Electronics slide into a pressure tube on a rack, and I need the plate that closes each end of it: 24 a year, one pattern for both ends if you can. Datum: tube axis; x across, z up.

- Tube bore: 230 mm, as drawn.
- Four rods with M6 threads: (±34, 85) and (±90, -18).
- Tray: 4 mm sheet on the axis, with tabs from x 30 to 70 on each side that project 8 mm.
- Rear end: four M5 spacers on 210 mm, at 45 degrees.
- Front end: a 60 mm fan at (0, 48), held by two M4 screws at (-25, 23) and (25, 73), and three 16 mm guides with M5 screws on 179.4 mm, one at the top.

Power leads and air must pass above the tray, and air below it. The rack weighs about 12 kg and is drawn out by hand. Dry air inside.

One pattern means every hole goes in both discs; a few stay empty at each end, and nobody can fit the wrong one.

The disc is laser-cut from 10 mm 5052-H32 plate, 226 mm across, which leaves 2 mm all round in the bore. The thickness gives the M5 guide screws and M4 fan screws a full thread straight in the plate, without nuts that could come loose among the electronics. It also takes the tray's 8 mm tabs within its depth. Their slots are milled 4.3 mm wide, so the tray has only 0.3 mm of play.

Three 52 mm windows above the tray pass the leads, and the middle one faces the fan. A 120 × 60 mm opening below passes air. The screws of rods and spacers pass plain holes for M6 and M5. The plate is anodised.

Before anodising, the rim, the three windows and the lower opening are rounded to a 1 mm radius on both faces. With sharp edges the windows would chafe the power leads, and the front disc's rim, which slides on the tube once the guides are out, would score the O-ring seat at the tube's mouth.

CAD program (CadQuery, mm):

```python
"""Rack disc. Ends the rack. The rear one stands on the rear flange's spacers; the front one carries the fan and the guides. Drawn flat: y here is the brief's z, and z runs along the tube, away from the tray."""

import cadquery as cq

SIDES = (-1, 1)  # starboard, port
CLEAR = {3: 3.4, 4: 4.5, 5: 5.5, 6: 6.6, 8: 9, 10: 11, 16: 17}
END_BORE = 196
RACK_PCD = 210
DISC_D, DISC_T, DISC_WINDOW, FAN_Z, FAN_SCREW = 226, 10, 56, 48, 25  # the discs clear the tube's drawn bore by 2 all round
RACK_RODS = [(-34, 85), (34, 85), (-90, -18), (90, -18)]
GUIDE_D = 16
TRAY_T = 4
TRAY_TAB = (30, 70)
DISC_EDGE = 1  # radius on rim, windows and lower opening, which spares the leads and the tube's O-ring seat

FAN_SCREWS = [(-FAN_SCREW, FAN_Z - FAN_SCREW), (FAN_SCREW, FAN_Z + FAN_SCREW)]
DISC_WINDOWS = [(0, FAN_Z), (-66, 38), (66, 38)]
DISC_SLOTS, DISC_SLOT_W = [(s * sum(TRAY_TAB) / 2, 0) for s in SIDES], TRAY_T + 0.3

disc = (
    cq.Workplane("XY")
    .circle(DISC_D / 2)
    .pushPoints(DISC_WINDOWS)
    .circle(DISC_WINDOW / 2 - 2)
    .pushPoints([(0, -50)])
    .slot2D(120, 60)
    .extrude(DISC_T)
    .faces("|Z")
    .edges()
    .fillet(DISC_EDGE)  # on both faces; the tray's slots and the holes come after it
)

disc = (
    disc.faces(">Z")
    .workplane(origin=(0, 0, DISC_T))
    .pushPoints(DISC_SLOTS)
    .slot2D(TRAY_TAB[1] - TRAY_TAB[0] + DISC_SLOT_W, DISC_SLOT_W)
    .cutThruAll()
)

disc = (
    disc.faces(">Z")
    .workplane(origin=(0, 0, DISC_T))
    .pushPoints(RACK_RODS)
    .hole(CLEAR[6])
    .polarArray(RACK_PCD / 2, 45, 360, 4)
    .hole(CLEAR[5])
    .pushPoints(FAN_SCREWS)
    .hole(4)  # tapped M4 right through
    .polarArray((END_BORE - GUIDE_D - 0.6) / 2, 90, 360, 3)
    .hole(5)  # guides, tapped M5 right through
)

result = disc
```
